As a robot's thumb swings, the opening in its palm has to stay shut. This part is to do that; it rides on the thumb's first segment. Origin: middle of that segment's hub; y along the swing axis toward the fingers, x toward the knuckle.

The palm's socket has a radius of 21.5 about y −1. The segment is 16.2 wide in z. Its knuckle, along z at x 22, carries a gear 23 across the tips, already fitted. A gear of 15 across turns about the swing axis. A fixed bracket, 8 wide, holds that axis from behind, and the thumb swings from 20° to 90° from the palm's plane. The palm's mouth reaches 75° to each side of the middle of that swing. The actuator that swings the thumb is fixed in the palm: it starts 19 to one side of the axis, and its top lies 3 behind it.

The next segment turns within 6 of the knuckle's axis, and its covers have a round hollow about it, 15 in radius and 25 high. A 1.3 mm key must reach a screw at x 16.8, y −3 from +z. No load to speak of; 20 a year.

I start from a sphere of 20.5 radius about y −1, which runs in the palm's socket with 1 of play, and with 0.5 under the lips described below. A rounded heel of 14.5 radius and 24 height grows from it about the knuckle, so the next segment's covers turn over it with a gap of 0.5.

The part slides on along x over the finished segment. Its pocket is therefore 23.5 × 16.6, just enough for the tips of the gear. At least 0.8 of wall is kept round it.

A clearance of 9 radius about the swing axis frees the gear there. The back of the sphere is cut away, so that the bracket stays clear down to 20°, and the actuator up to 90°. This costs some cover: the sphere ends 97° from the thumb, but at either end of the swing the mouth's far edge lies 35 + 75 = 110° from it. Below 33° and above 77° the sphere alone would therefore leave a slit, in the end 5 to 6 wide. It has no room to reach further back, so I ask the palm's designer for a lip of 0.5 silicone sheet at each side of the mouth, glued inside the socket with silicone adhesive, that reaches 8 inward and folds aside for the thumb. It covers the slit and laps at least 2 over the sphere. The palm still lacks these lips, and until it has them the slit stays open. With a sphere of 21 radius the lip would take up all the play, so the sphere has 20.5: 21.5 − 0.5 − 20.5 leaves 0.5. There is a notch for the next segment's cheeks, and a 2 mm hole for the key.

Such a shape, at 20 a year, suits sintered PA12. It is bonded on, as it carries no load. Sintering holds about ±0.3, so a pocket only 0.1 wider than the segment could come out 0.2 too narrow. It is drawn 0.4 wider, and slides on without filing; shims at both sides centre it while a thick epoxy sets.

The part in CadQuery (millimetres):

```python
"""Thumb ball."""

import math
import cadquery as cq

THUMB_GEAR_R = 11  # pitch radius
ROPE_HOLE = 2
BASE_CLAMP = (-5.2, -3)  # where the rope is clamped
SWING_RANGE = (20, 90)
FORK_W = 8
THUMB_OUT = 22
THUMB_LUG = 16.2
THUMB_BALL, BALL_DROP, BALL_RELIEF, THUMB_HEEL, BALL_GAP = 20.5, 1, 9, (14.5, 12), 0.5  # the ball swings in the palm, under lips 0.5 thick in a socket of 21.5 radius, and the thumb's covers turn on its heel
BALL_POCKET, BALL_WALL = (2 * THUMB_GEAR_R + 1.5, THUMB_LUG + 0.4, 4), 0.8  # it passes the tips of the pinion's teeth, and slides on as sintered; the least wall round it


def polar(r, angle):
    return (r * math.cos(math.radians(angle)), r * math.sin(math.radians(angle)))


def discs(circles, plane="XY"):
    """A closed outline of the shape that a band round two circles (u, v, r) encloses."""
    (u0, v0, r0), (u1, v1, r1) = circles
    way = math.degrees(math.atan2(v1 - v0, u1 - u0))
    lean = math.degrees(math.acos((r0 - r1) / math.hypot(u1 - u0, v1 - v0)))
    on = lambda u, v, r, a: (u + polar(r, a)[0], v + polar(r, a)[1])
    return (
        cq.Workplane(plane)
        .moveTo(*on(u0, v0, r0, way + lean))
        .threePointArc(on(u0, v0, r0, way + 180), on(u0, v0, r0, way - lean))
        .lineTo(*on(u1, v1, r1, way - lean))
        .threePointArc(on(u1, v1, r1, way), on(u1, v1, r1, way + lean))
        .close()
    )


def thumb_heel(gap=0.0):
    """The round heel about the thumb's knuckle: 29 across, and 24 high along the knuckle's axis; a gap is added all round."""
    r, half = (v + gap for v in THUMB_HEEL)
    edge = half - 0.2
    return (
        cq.Workplane("XZ")
        .moveTo(0, -half)
        .lineTo(r - edge, -half)
        .tangentArcPoint((r, edge - half), relative=False)
        .lineTo(r, half - edge)
        .tangentArcPoint((r - edge, half), relative=False)
        .lineTo(0, half)
        .close()
        .revolve(360, (0, 0, 0), (0, 1, 0))
    )


def pocket(length, wall=0.0):
    """The pocket's rounded block along x, with a wall added all round."""
    width, height, r = BALL_POCKET
    return (
        cq.Workplane("YZ")
        .rect(width + 2 * wall, height + 2 * wall)
        .extrude(length)
        .edges("|X")
        .fillet(r + wall)
    )


beyond = cq.Workplane("YZ", origin=(-0.2, 0, 0)).rect(40, 40).extrude(20)
heel = thumb_heel().cut(beyond).translate((THUMB_OUT, 0, 0))
lean, reach = math.tan(math.radians(SWING_RANGE[0])), THUMB_BALL + 1
point_, back = (FORK_W / 2 + BALL_GAP) * math.hypot(1, lean), -2.4
wing = (point_ - back) / lean

behind = (
    cq.Workplane("XZ")
    .polyline([(point_, 0), (back, wing), (back, reach), (-reach, reach), (-reach, -reach), (back, -reach), (back, -wing)])
    .close()
    .extrude(2 * reach, both=True)
)
relief = cq.Workplane("XZ").circle(BALL_RELIEF).extrude(2 * reach, both=True)
cheeks = (
    discs([(0, 0, 6.2), (*polar(20, 63), 5)])
    .extrude(reach, both=True)
    .translate((THUMB_OUT, 0, 0))
)
key_way = (
    cq.Workplane("XY", origin=(THUMB_OUT + BASE_CLAMP[0], BASE_CLAMP[1], -0.5))
    .circle(ROPE_HOLE / 2)
    .extrude(reach + 0.5)
)

ball = (
    cq.Workplane(cq.Plane(origin=(0, -BALL_DROP, 0), xDir=(-1, 0, 0), normal=(0, -1, 0)))
    .sphere(THUMB_BALL)
    .union(heel)
    .union(pocket(THUMB_OUT - 1, BALL_WALL))
    .cut(behind)
    .cut(relief)
    .cut(pocket(2 * THUMB_OUT))  # it goes on over the base and the knuckle's pinion
    .cut(cheeks)  # the root's cheeks swing here
    .cut(key_way)  # the key's way to the base's rope clamp
)

result = ball
```
